Each of the two electrodes in a protein analyzer is a platinum wire, 0.5 mm thick, that hangs from a plastic arm. This part joins the wire to its high-voltage lead inside the arm.

It sits in a blind well, 5 mm across and 22 mm deep, where it is potted for good. Measured from the well's floor along its axis: the lead, 26 gauge, enters through the middle of the floor; the wire enters from below, square to the axis, at 7 mm, and ends 1 mm past the axis. A bent wire must be exchangeable with a hand tool through the well's open mouth, without disturbing the potting.

The current is 0.2 mA at most, at up to -5 kV. The wire weighs next to nothing. Vapour of dilute phosphoric acid and sodium hydroxide reaches the well's mouth. Two go into every instrument, 400 a year.

Potted lead, exchangeable wire: the two ends need different joints. At the back is a solder cup, 0.8 mm across and 3 mm deep, for the lead, which is soldered before the part goes into the well. At the front an M3 set screw clamps the wire and can be reached with a hex key through the mouth.

The wire comes up through a 0.6 mm cross hole, drilled from one side only. The screw's bore ends at 6.75 mm from the well's floor, exactly at the back of a 0.5 mm wire centred at 7, so the screw presses the wire against solid metal. The thread is 6 mm deep. Below it the 2.5 mm core bore leaves room for a dog point.

The body is 4.94 mm across, an easy fit in the well with a film of potting round it. At 14 mm long it stays 8 mm behind the mouth, which lengthens the path over the plastic to anything earthed.

It is turned from brass rod, which cuts and solders well, and gold-plated because acid vapour would tarnish the bare contact.

CAD program (OpenSCAD, mm):

```openscad
// Terminal. The lead is soldered into its back on the bench; a set screw, reached from the arm's tip, clamps the platinum wire.
// z runs along the well's axis towards its mouth, from the arm's pivot at 0; the well's floor is at z = 16. The wire enters from -y, which is below.

$fn = 96;

eps = 0.01;

PITCH = 0.5;  // M3
WIRE_X = 23;
WIRE_D = 0.5;
WIRE_HOLE = 0.6;
WELL_D = 5;
WELL_X = 16;

TERMINAL_D = WELL_D - 0.06;
TERMINAL_END = 30;
TERMINAL_THREAD = 6;
ANVIL_X = WIRE_X - WIRE_D / 2;
SOLDER_CUP = [0.8, 3];  // across, deep

module terminal() {
    difference() {
        translate([0, 0, WELL_X])
            cylinder(d = TERMINAL_D, h = TERMINAL_END - WELL_X);

        // solder cup
        translate([0, 0, WELL_X - eps])
            cylinder(d = SOLDER_CUP[0], h = SOLDER_CUP[1] + eps);

        // set screw: thread, then its core down to the anvil
        translate([0, 0, TERMINAL_END - TERMINAL_THREAD])
            cylinder(d = 3, h = TERMINAL_THREAD + eps);
        translate([0, 0, ANVIL_X])
            cylinder(d = 3 - PITCH, h = TERMINAL_END - ANVIL_X + eps);

        // wire hole, from the axis out through one side
        translate([0, 0, WIRE_X])
            rotate([90, 0, 0])
                cylinder(d = WIRE_HOLE, h = WELL_D);
    }
}

terminal();
```
